Job: hold the top of a tilting food cylinder upright, on its right side. Everything is measured from the upper stud's axis, y to the rear and z up.

The stud has a 16 mm round head that stands 10 mm in from the frame's flat face. The cylinder (304, 60 mm outside radius, axis 71 mm from that face) pivots on a point 149 mm below the stud. Its mouth swings to the rear for loading, so the stud must leave the bracket towards the front. Swung back up, the bracket stops the cylinder upright.

Other supports take the downward thrust; yours must stay out of that. But when the piston is drawn out it drags the cylinder up with as much as 400 N, shared by two sides, and nothing else holds it down.

A leaf catch 6 mm wide is welded to a forward-facing flat at y = 20, z = -10 to 6, between 4.5 and 10.5 mm from the frame's face. It runs forward under the stud. The cylinder's rim bead starts at z = 26. 3,000 a year.

A slot open to the front lets the stud out as the cylinder swings back. Its closed rear end, 8.2 mm behind the axis against a head radius of 8 mm, stops the cylinder upright.

The jaws are 17.6 mm apart, 0.8 mm clear above and below the head, so pressing thrust does not load them. When the cylinder is dragged up, the lower jaw meets the head and holds 200 N.

On its way out the stud follows a 149 mm arc and sinks about 1.6 mm in the bracket by y = -22. The slot's lower edge therefore drops from -8.8 to -10.5 mm towards the front. Above it the front is cut away entirely.

The part is a 44 mm wide hat section in 2 mm 304, laser-cut, folded and TIG-welded to the cylinder by its angled brims, which are notched to leave two toes each. The rear leg's inner face is the flat at y = 20 for the catch. It spans z = -32 to 16, below the rim bead.

The part in OpenSCAD (millimetres):

```openscad
/* Right upper bracket. */

$fn = 96;

SPAN = 142;
INSIDE = SPAN / 2;
BORE = 117;
WALL = 1.5;
BRACKET_T = 2;
BRACKET_W = 44;
BRACKET_PLAY = 0.5;
BRIM_ANGLE = 28;  // each brim touches the wall at this angle and runs on so far
BRIM_PAST = 2;
SLOT_W = 16.4;
JAW_W = 17.6;
UPPER_BRACKET = [-32, 16];
JAW_Z = -10.5;
JAW_Y = -4;
TOE = 6;
TOE_L = 4;
BRACKET_X = INSIDE - BRACKET_PLAY;
eps = 0.01;

// [side, z0, z1] of the notch that leaves two toes on each brim of an upper bracket.
toe_notches = [
    [-1, UPPER_BRACKET[0] + TOE, JAW_Z - TOE],
    [1, UPPER_BRACKET[0] + 2 * TOE, UPPER_BRACKET[1] - 2 * TOE]
];

function polar(r, angle) = r * [cos(angle), sin(angle)];

function unit(v) = v / norm(v);

// Points of the arc that rounds corner b, on the way from a to c.
function fillet(a, b, c, r) =
    let (
        u = unit(a - b),
        v = unit(c - b),
        h = acos(u * v) / 2,
        centre = b + unit(u + v) * r / sin(h),
        from = b + u * r / tan(h) - centre,
        start = atan2(from.y, from.x),
        turn = sign(cross(-u, v)) * (180 - 2 * h),
        n = ceil(abs(turn) * $fn / 360)
    )
    [for (i = [0:n]) centre + polar(r, start + turn * i / n)];

// Corner at the leg, and tip, of a bracket's rear brim: on its underside (out = 0) or its outer face (out = BRACKET_T).
function brim(out) =
    let (
        touch = polar(BORE / 2 + WALL + out, BRIM_ANGLE) - [BRACKET_X, 0],
        along = polar(1, BRIM_ANGLE + 90)
    )
    [
        touch + along * ((BRACKET_W / 2 - BRACKET_T + out - touch.y) / along.y),
        touch + along * BRIM_PAST
    ];

// Opens forward; its closed end stops the cylinder upright, and its lower jaw holds it down while the piston is withdrawn.
module upper_slot() {
    r = SLOT_W / 2;
    jaw = JAW_W / 2;
    front = -2 * BRACKET_W;
    top = UPPER_BRACKET[1] + eps;

    rotate([90, 0, 90])
        linear_extrude(2 * BRACKET_W, center = true) {
            hull()
                for (s = [-1, 1])
                    translate([0, s * (jaw - r)])
                        circle(r);
            polygon([
                [JAW_Y, top],
                [JAW_Y, jaw],
                [0, jaw],
                [0, -jaw],
                [JAW_Y, -jaw],
                [-r - 2, JAW_Z],
                [front, JAW_Z],
                [front, top]
            ]);
        }
}

// A hat section about its stud's axis X, with the web's outer face at x = 0 and the brims on the cylinder.
module make_bracket(heights, notches = []) {
    t = BRACKET_T;
    w = BRACKET_W / 2;
    inner = brim(0);
    outer = brim(t);
    heel = inner[0];
    under = inner[1];
    root = outer[0];
    tip = outer[1];
    half = concat(
        fillet([0, -w], [0, w], root, 2 * t),
        fillet([0, w], root, tip, t),
        [tip, under],
        fillet(under, heel, [-t, w - t], 2 * t),
        fillet(heel, [-t, w - t], [-t, 0], t)
    );

    difference() {
        translate([0, 0, heights[0]])
            linear_extrude(heights[1] - heights[0])
                polygon(concat(
                    half,
                    [for (i = [len(half) - 1:-1:0]) [half[i].x, -half[i].y]]
                ));

        // slot
        children();

        for (n = notches)
            translate([tip.x, n[0] * tip.y, n[1]])
                rotate(n[0] * BRIM_ANGLE)
                    translate([-2 * t, -TOE_L, 0])
                        cube([4 * t, 2 * TOE_L, n[2] - n[1]]);
    }
}

make_bracket(UPPER_BRACKET, toe_notches)
    upper_slot();
```
